This part carries a generator's flywheel rotor on the end of the engine's crankshaft. Sizes run outward from the shaft's shoulder.

- Shaft: taper 1:5, 25 mm at the shoulder. A 6 mm key stands up to 13 mm from the axis. An M14 flange nut, 30 mm across, pulls the part on, seated 38 mm out.
- Rotor: a steel cup whose 4 mm floor lies from 32 to 36 mm, with a 32 mm centre hole. A 1.5 mm starter cup with a 32.2 mm hole lies on top.
- Eight M6 bolts of class 10.9, tightened to 15 N m from outside, on a 52 mm circle at ±20, ±60, ±105 and ±150 degrees from the rotor's timing window. The key lies 35 degrees anticlockwise of the window, seen from outside.
- Room: 50 mm across up to 18 mm out, inside the stator; 80 mm beyond.
- Firing peaks up to 170 N m; up to 4,000 rpm.
- 40,000 a year.

Torque passes from the taper to the cup by friction. Eight bolts at 15 N m clamp with about 12.5 kN each, and 8 x 12.5 kN x 26 mm x 0.12 = 312 N m, against peaks of 170.

The body is 42 mm across, which passes inside the stator. Once clear of it, from 24 mm out, a flange of 66 mm and 8 mm thickness gives the M6 threads their length. A ground spigot of 31.98 mm stands 6 mm beyond the flange. It centres both cups and ends 0.5 mm above them, so the nut presses on the hub and never on the sheet.

I choose sintered steel: at this volume a press forms body, flange and keyway together. The keyway runs right through so that the punch can leave it; it thins the spigot to 2.35 mm at the slot's corners, the thinnest spot. Taper and spigot are ground in one holding, so the rotor runs true. The bolt holes are drilled and tapped.

The part in FreeCAD (millimetres):

```python
"""Rotor hub."""

import FreeCAD as App
import Part
from FreeCAD import Vector
from math import cos, radians, sin

CYLINDER_ANGLE = 155
ROTOR_T = 4
ROTOR_W = 72
SHAFT_D = 25
TAPER = 1 / 5
SHOULDER_W = 36
KEY = 6
KEY_R = 7
TRIGGER_ANGLE = 140
HUB_D, HUB_FLANGE, HUB_FLANGE_H, HUB_SPIGOT, HUB_PLAY, HUB_PCD, HUB_END = 42, 66, 8, 32, 0.02, 52, 74
HUB_ANGLES = (20, 60, 105, 150)  # bolts on each side of the trigger's window: uneven, so that the cup fits the hub one way only
SPARK_ADVANCE = 20  # the window passes the trigger so far before top dead centre; seen from the starter, the shaft turns clockwise
KEY_ANGLE = CYLINDER_ANGLE - TRIGGER_ANGLE + SPARK_ADVANCE  # from the window to the key, which is in line with the crank pin


def polar(r, angle):
    return r * cos(radians(angle)), r * sin(radians(angle))


HUB_BOLTS = [polar(HUB_PCD / 2, side * a) for a in HUB_ANGLES for side in (-1, 1)]


def taper_r(w):
    return SHAFT_D / 2 - TAPER / 2 * (w - SHOULDER_W)


def keyway(h):
    width = KEY + 0.05
    box = Part.makeBox(KEY_R + KEY + 0.3, width, h, Vector(0, -width / 2, 0))
    box.rotate(Vector(0, 0, 0), Vector(0, 0, 1), KEY_ANGLE)
    return box


face, end = ROTOR_W - ROTOR_T - SHOULDER_W, HUB_END - SHOULDER_W
spigot = (HUB_SPIGOT - HUB_PLAY) / 2

hub = Part.makeCylinder(HUB_D / 2, face - HUB_FLANGE_H).multiFuse([
    Part.makeCylinder(HUB_FLANGE / 2, HUB_FLANGE_H, Vector(0, 0, face - HUB_FLANGE_H)),
    Part.makeCylinder(spigot, end - face, Vector(0, 0, face)),
])
bore = Part.makeCone(SHAFT_D / 2, taper_r(HUB_END), end)  # 1:5 taper of the crankshaft
bolts = [
    Part.makeCylinder(6 / 2, HUB_FLANGE_H, Vector(x, y, face - HUB_FLANGE_H))
    for x, y in HUB_BOLTS
]

result = hub.cut(bore).cut(keyway(end)).cut(bolts)
Part.show(result)
```
